Four AA cells in a bought holder must sit in a robot's nose, directly over a servo. Design what carries the holder. It should lift out with holder and cells in one go.

Datum: the level of its four supports, mid-width, above the axle; y rearward, mm. The supports are at x ±31.2, y −75.5 and −9, each with a hole for a 2.2 screw. The front pair are ledges, open inward and rearward, with a shoulder 3.7 ahead of the screws. The side walls are 69.2 apart inside.

The holder is 63 wide, 58 long and 16 high, centred at y −43. Its floor is 2 thick, with countersunk M3 holes at x ±22.5. Its side walls are polypropylene, 1.6 thick and as high as the holder. The servo's top is 0.5 below the datum. The roof leaves 23 above the datum at the holder's front edge.

A child pressing in a cell pushes with about 20 N. Yearly need: 200.

The holder has a floor of its own, so it needs only two rails and a crossbar. The H frame is 4 mm thick and flat underneath, which leaves it 0.5 mm clear of the servo at rest.

Each rail is 8 mm wide and spans 66.5 mm between its screws. Pressing in an outer cell puts about 17 N on the nearer rail. In the middle that gives a bending stress of 17 × 66.5 / 4 / (8 × 4² / 6) = 13 MPa for a solid section, which PETG bears. With PETG's modulus of about 2000 MPa, a bare rail would sag 17 × 66.5³ / (48 × 2000 × 8 × 4³ / 12) = 1.2 mm and press on the servo. But the holder's side wall stands along the rail and takes the push to its ends. With polypropylene's modulus of about 1300 MPa, the wall sags 17 × 58³ / (48 × 1300 × 1.6 × 16³ / 12) = 0.1 mm. Its ends press on the rail with 8.5 N each, at most 5 mm from the screws, and bend it by 8.5 × 5 × (3 × 66.5² − 4 × 5²) / (24 × 2000 × 8 × 4³ / 12) = 0.3 mm. Together that is 0.4 mm at most, so the deck stays clear of the servo.

The four deck screws lie in front of the holder and behind it. They can be undone with the cells in place, and the whole unit lifts out. Their heads are sunk 2 mm.

The crossbar, 10 mm wide, holds two brass inserts for the holder's M3 screws. Curbs 2 mm high keep the holder from shifting sideways. The deck prints flat, curbs up.

The part in build123d (millimetres):

```python
"""Battery deck. An H frame just over the servo, from the two front ledges to the two rear supports, with curbs beside the cell holder."""

from build123d import *

BODY_W = 74
WALL = 2.4
INNER_X = BODY_W / 2 - WALL
LEAD_IN, SLIP = 0.4, 0.2  # chamfer at the mouth of a seat; play a side of a printed seat
INSERT_D = 4
SMALL_CLEAR, SMALL_HEAD_D, SMALL_HEAD_H = 2.6, 4.8, 2  # hole and counterbore of a 2.2 screw
WINDOW_CORNER_R = 1.5
PILLAR_Y = (-9, 14)
PILLAR_SIZE = (6.4, 7)
TRAY_X = INNER_X - SLIP
PILLAR_X = TRAY_X - PILLAR_SIZE[0] / 2
DECK_T = 4
DECK_RAIL_W = 8
DECK_BAR_W = 10
CURB_H = 2
CURB_L = 12
DECK_SCREWS_Y, DECK_EAR = (-75.5, PILLAR_Y[0]), 3.5  # ahead of the cell holder and behind it, so that deck, holder and cells lift out as one
DECK_SCREWS = [(side * PILLAR_X, y) for side in (-1, 1) for y in DECK_SCREWS_Y]
HOLDER_SIZE = (63, 58, 16)
HOLDER_Y = -43
HOLDER_SCREW_X = 22.5
UP, DOWN = (Align.CENTER, Align.CENTER, Align.MIN), (Align.CENTER, Align.CENTER, Align.MAX)
CUT = Mode.SUBTRACT


def seat(d, depth):
    """Cuts a hole with a lead-in, down from each current location."""
    Cylinder(d / 2, depth, align=DOWN, mode=CUT)
    Cone(d / 2, d / 2 + LEAD_IN, LEAD_IN, align=DOWN, mode=CUT)


def bore(d, depth):
    """Cuts a plain hole down from each current location."""
    Cylinder(d / 2, depth, align=DOWN, mode=CUT)


front, rear = DECK_SCREWS_Y[0] - DECK_EAR, DECK_SCREWS_Y[1] + DECK_EAR
curb_w = TRAY_X - HOLDER_SIZE[0] / 2 - SLIP
with BuildPart() as deck:
    with BuildSketch() as plan:
        with Locations(*[(side * (TRAY_X - DECK_RAIL_W / 2), (front + rear) / 2) for side in (-1, 1)]):
            Rectangle(DECK_RAIL_W, rear - front)
        with Locations((0, HOLDER_Y)):
            Rectangle(2 * (TRAY_X - DECK_RAIL_W), DECK_BAR_W)
        fillet(plan.vertices(), WINDOW_CORNER_R)
    extrude(amount=DECK_T)
    chamfer(deck.edges().group_by(Axis.Z)[0], LEAD_IN)
    with Locations((0, HOLDER_Y, DECK_T)), GridLocations(2 * TRAY_X - curb_w, HOLDER_SIZE[1] - 2 * CURB_L, 2, 2):
        Box(curb_w, CURB_L, CURB_H, align=UP)
    chamfer(deck.edges().group_by(Axis.Z)[-1], LEAD_IN)
    with Locations(*[(x, y, DECK_T) for x, y in DECK_SCREWS]):
        bore(SMALL_CLEAR, DECK_T)
        bore(SMALL_HEAD_D, SMALL_HEAD_H)
    with Locations(*[(side * HOLDER_SCREW_X, HOLDER_Y, DECK_T) for side in (-1, 1)]):
        seat(INSERT_D, DECK_T)

result = deck.part
```
